This part closes a cabinet on a mobile welding cart, and a robot arm stands on it, held by three switchable magnets. The arm is set down and taken off by hand.

Datum: middle of the cabinet, x to the right, y to the rear.
- The frame below measures 614 × 387 outside. Its four posts have M8 threads at x ±292, y ±178.5.
- Magnets, 60 × 60, at (−12, −154.5), (−155, 106.5) and (131, 106.5). They reach their full 2 kN only on steel at least 10 mm thick.
- The two rear magnets have 8.1 mm locating bores, 6 deep, at (−135, 126.5) and (151, 126.5). Their spacing may stray a little.
- The arm's first axis twists the base with up to 217 N m; its weight tilts it with 138 N m.
- Nothing may stand in the way as the base is set down, except what locates it.
- Workshop air, dust and spatter. 300 a year.

The magnets decide the material and the thickness: 10 mm mild steel. Thinner plate would saturate and give up hold. The sheet is cut by laser to the frame's 614 × 387, with 4 mm corners, and powder coated.

Magnets hold well against lifting but poorly against sliding, so the twist goes into pins. Two 8 mm holes are reamed through at the locating bores, 286 mm apart. Each pin then takes 217 / 0.286 = 760 N, or 15 MPa over its 8 mm shank. The holes are equal: one takes a round pin, the other a diamond pin with the same shank, which lets the spacing stray.

Four 9 mm holes with 18 mm countersinks meet the posts' threads. The M8 heads lie flush, and the top stays clear. The plate rests on the frame all round, so it needs no ribs.

The part in CadQuery (millimetres):

```python
"""Cabinet top."""

import cadquery as cq

FRAME = 30
TUBE_R = 4
PLATE_T = 10  # the cabinet top's thickness
CABINET_W = 614
CABINET_FRONT = 3
CABINET_REAR = 390
CABINET_D, CABINET_Y = CABINET_REAR - CABINET_FRONT, (CABINET_REAR + CABINET_FRONT) / 2
POST_X, POST_Y = (CABINET_W - FRAME) / 2, (CABINET_D - FRAME) / 2
ARM_X, ARM_Y = -12, 176
MAGNETS_AT = ((0, -134), (-143, 127), (143, 127))
BASE_PIN_D = 8
BASE_PIN_AT = (20, 20)
CLEAR = {3: 3.4, 4: 4.5, 5: 5.5, 6: 6.6, 8: 9}

CORNERS = [(-1, -1), (1, -1), (-1, 1), (1, 1)]
BASE_PINS = [(ARM_X + x + BASE_PIN_AT[0], ARM_Y + y + BASE_PIN_AT[1]) for x, y in MAGNETS_AT[1:]]

result = (
    cq.Workplane("XY")
    .box(CABINET_W, CABINET_D, PLATE_T, centered=(True, True, False))
    .edges("|Z")
    .fillet(TUBE_R)
    .faces(">Z")
    .workplane(origin=(0, 0, PLATE_T))
    .pushPoints([(u * POST_X, v * POST_Y) for u, v in CORNERS])
    .cskHole(CLEAR[8], 18, 90)
    .faces(">Z")
    .workplane(origin=(0, 0, PLATE_T))
    .pushPoints([(x, y - CABINET_Y) for x, y in BASE_PINS])
    .hole(BASE_PIN_D)
)
```
